A round cover glass, 157.2 mm across and 74 g, is to be bonded over the display of a home robot. Design the bonding layer between the glass and the flat black case behind it. The case and its surrounding rim leave 0.5 mm for it. The rim's bore round the glass is 157.8 mm.

From the glass centre, y up: the picture is 111 x 62.5 mm, centred. Microphone ports of 1.5 mm lie at (±39.5, ±44.5). A camera with a 2.5 mm aperture looks out at (0, 59). The touch sensor's flat tail passes back through a 12 x 2 mm slot at (0, -42.5). At the top, a key on the rim, 3.7 mm wide, reaches in to radius 77.7 mm and sets the angle of the glass.

The glass is printed black on its back, with clear windows for picture and camera. No adhesive may show at its edge. Sound must not leak sideways between microphones. Make 20,000 a year.

Holding 74 g is easy; sealing the four microphone ports decides the shape. So the tape covers the whole glass except where something must pass, instead of being a narrow ring.

It is black double-sided foam, 0.5 mm thick, cut on a steel-rule die. Foam takes up small steps between display, case and rim. The disc is 156 mm across, so the glass overhangs it by 0.6 mm all round and no sticky edge shows.

A window of the picture's own 111 x 62.5 mm leaves no margin: a tape that lies 0.3 mm off hides a 0.3 mm strip of the picture. So the window is 113 x 64.5 mm, 1 mm more on each side; the black print on the glass hides the foam's edge there. Each microphone gets a 3 mm hole round its 1.5 mm port: a small misplacement does not cover it, and the foam round it seals it from the others. The camera has a 5 mm hole, and the touch tail its own slot.

A 4 mm wide notch at the top clears the rim's key. The key reaches only 0.3 mm into the tape, too little to set its angle: a tape that lies 0.3 mm low misses the key. Nor does the notch centre the tape: the rim's bore stands 0.9 mm clear of the tape all round, and a microphone's hole may be only 0.75 mm off before it covers the port. So the tape must be laid with a jig that centres it in the bore within 0.3 mm, and sets its angle by a deeper notch of the jig's own over the key. The glass can sit 0.3 mm off too, and the 0.6 mm overhang just covers both.

The part in build123d (millimetres):

```python
"""Glass tape."""

from build123d import *

glass_r = 78.6
tape_r, tape_t, glass_key = 78, 0.5, (4, 1.2, 0.7)  # the notch for the rim's key: its width, its depth from the glass's edge, and its height in the glass, not used here
screen, screen_margin = (111, 62.5), 1  # the picture, and how far the window stands clear of it on each side
mic_x = 39.5
mic_y = 44.5
camera_y = 59
lens_d = 6
touch_slot, touch_y = (12, 2), -42.5  # for the touch sensor's tail


def pair(x, y):
    return [(-x, y), (x, y)]


def corners(x, y):
    return pair(x, -y) + pair(x, y)


with BuildPart() as part:
    with BuildSketch():
        Circle(tape_r)
        with Locations((0, glass_r)):
            RectangleRounded(glass_key[0], 2 * glass_key[1], 0.5, mode=Mode.SUBTRACT)
        RectangleRounded(*[side + 2 * screen_margin for side in screen], 0.5, mode=Mode.SUBTRACT)
        with Locations(*corners(mic_x, mic_y)):
            Circle(1.5, mode=Mode.SUBTRACT)
        with Locations((0, camera_y)):
            Circle(lens_d / 2 - 0.5, mode=Mode.SUBTRACT)
        with Locations((0, touch_y)):
            RectangleRounded(*touch_slot, 0.6, mode=Mode.SUBTRACT)
    extrude(amount=tape_t)

result = part.part
```
